A battery strap of 20 mm webbing, 0.8 mm thick, needs a buckle: one end of the webbing is sewn in a loop round it, and the other, 2 mm thick with its fastening tape, passes through, folds back and sticks to itself. The strap pulls with up to 15 N when the quadcopter accelerates, is opened by hand at every battery change, and gets wet in grass; 300 are needed a year.

A rectangular wire frame does the job with one piece and no joint. It is bent from 3 mm stainless 304, which does not rust in wet grass, and tumbled so that no edge cuts the webbing.

The frame is 23.5 mm wide inside, 1.75 mm more than the webbing on each side. Its two bars are 10 mm apart between centres, which leaves 7 mm clear: room for the sewn loop on one bar and the taped end passing round the other.

The wire's ends meet in the middle of one bar with a 0.5 mm gap, so no weld is needed. The sewn loop covers this gap, and 0.8 mm webbing cannot slip through it flat. Each half of the split bar carries 7.5 N about 8.25 mm from the side rail: 7.5 × 8.25 / 2.65 = 23 MPa, so the open frame does not spread.

CAD program (build123d, mm):

```python
"""Buckle. A wire frame; the bar with the gap lies along y through the origin."""

from build123d import *

BUCKLE_WIRE, BUCKLE_W, BUCKLE_L, BUCKLE_R, BUCKLE_GAP = 3, 26.5, 10, 4, 0.5

half = BUCKLE_W / 2
with BuildPart() as buckle:
    with BuildLine() as path:
        FilletPolyline((0, BUCKLE_GAP / 2), (0, half), (-BUCKLE_L, half), (-BUCKLE_L, -half), (0, -half), (0, -BUCKLE_GAP / 2), radius=BUCKLE_R)
    with BuildSketch(Plane((0, BUCKLE_GAP / 2, 0), z_dir=(0, 1, 0))):
        Circle(BUCKLE_WIRE / 2)
    sweep(path=path.wire())

result = buckle.part
```
